One lift in a contest robot needs a limit switch hung below a horizontal plate. The datum is the midpoint between two M3 threads in the plate's underside, 22 mm apart from front to rear. The switch is a 20 x 10 x 6.4 mm microswitch with two M2 holes, 9.5 mm apart.

It must lie against a vertical face that looks to the right, 12.5 mm right of the datum, with its holes one above the other, 12 mm in front of the datum and centred 70.2 mm below the plate. A ramp on the lift pushes the lever's tip, 84 mm below the plate, toward the front with about 2 N, and the switching height must not wander. Just one is wanted a year, for indoor use.

A horizontal fixing and a vertical switch face call for an angle. I laser-cut it from 1.9 mm sheet, make one bend and drill the holes afterwards, so the bend's error does not reach them. The 5052 alloy takes the 2.5 mm inside radius well.

The foot is 19 mm deep, with two 3.4 mm holes 12.5 mm from the upright's outer face. The upright is 36 mm wide, which leaves 6 mm from the switch's hole line to the front edge. It is 106 mm long, with two 2.4 mm holes for M2 screws and nuts at 65.5 and 75 mm.

The ramp pushes along the upright's width, its stiff direction. At 84 mm below the plate, 2 N makes 168 N mm, and the foot screws, 22 mm apart in that same direction, resist it with about 8 N each. No rib or second bend is needed.

CAD program (FreeCAD, mm):

```python
"""Switch plate, drawn upside down: z points down from the plate's underside, x to the front, y to the left. The datum is at (0, 12.5, 0)."""

import math

import FreeCAD as App
import Part
from FreeCAD import Vector

UP = Vector(0, 0, 1)
RIGHT = Vector(1, 0, 0)
AHEAD = Vector(0, -1, 0)
SHEET = 1.9
PLATE = 4.76
CLEAR = {2: 2.4, 2.5: 2.9, 3: 3.4, 4: 4.5, 5: 5.5}
ROD_PLATE_TOP = 325
ROD_PLATE_UNDER = ROD_PLATE_TOP - PLATE
SWITCH_PLATE_X, SWITCH_PLATE_Y, SWITCH_PLATE_SCREWS, LIMIT_SWITCH = -32.5, 54, [(-45, 43), (-45, 65)], (44, 250)
SWITCH_HOLES = [(-4.75, -2), (4.75, -2)]


def drill(shape, d, places, way):
    """Holes through the sheet at places, along way."""
    holes = [Part.makeCylinder(d / 2, 4 * SHEET, p - way * (2 * SHEET), way) for p in places]
    return shape.cut(holes)


BEND_R = 2.5
SWITCH_PLATE = (36, 19, 106)


def sheet_angle(width, foot, upright):
    """The foot lies on z = 0 and points along +y; the upright's outer face is y = 0."""
    x = -width / 2
    outer_r = BEND_R + SHEET
    outer_mid = outer_r - outer_r * math.sqrt(0.5)
    inner_mid = outer_r - BEND_R * math.sqrt(0.5)

    outer_top = Vector(x, 0, upright)
    outer_bend_up = Vector(x, 0, outer_r)
    outer_bend_foot = Vector(x, outer_r, 0)
    foot_under = Vector(x, foot, 0)
    foot_over = Vector(x, foot, SHEET)
    inner_bend_foot = Vector(x, outer_r, SHEET)
    inner_bend_up = Vector(x, SHEET, outer_r)
    inner_top = Vector(x, SHEET, upright)

    section = Part.Wire([
        Part.LineSegment(outer_top, outer_bend_up).toShape(),
        Part.Arc(outer_bend_up, Vector(x, outer_mid, outer_mid), outer_bend_foot).toShape(),
        Part.LineSegment(outer_bend_foot, foot_under).toShape(),
        Part.LineSegment(foot_under, foot_over).toShape(),
        Part.LineSegment(foot_over, inner_bend_foot).toShape(),
        Part.Arc(inner_bend_foot, Vector(x, inner_mid, inner_mid), inner_bend_up).toShape(),
        Part.LineSegment(inner_bend_up, inner_top).toShape(),
        Part.LineSegment(inner_top, outer_top).toShape(),
    ])
    return Part.Face(section).extrude(RIGHT * width)


plate = sheet_angle(*SWITCH_PLATE)
plate = drill(plate, CLEAR[3], [Vector(SWITCH_PLATE_Y - y, SWITCH_PLATE_X - x, 0) for x, y in SWITCH_PLATE_SCREWS], UP)
plate = drill(plate, CLEAR[2], [Vector(SWITCH_PLATE_Y - LIMIT_SWITCH[0] - y, 0, ROD_PLATE_UNDER - LIMIT_SWITCH[1] + x) for x, y in SWITCH_HOLES], AHEAD)

result = plate
Part.show(result)
```
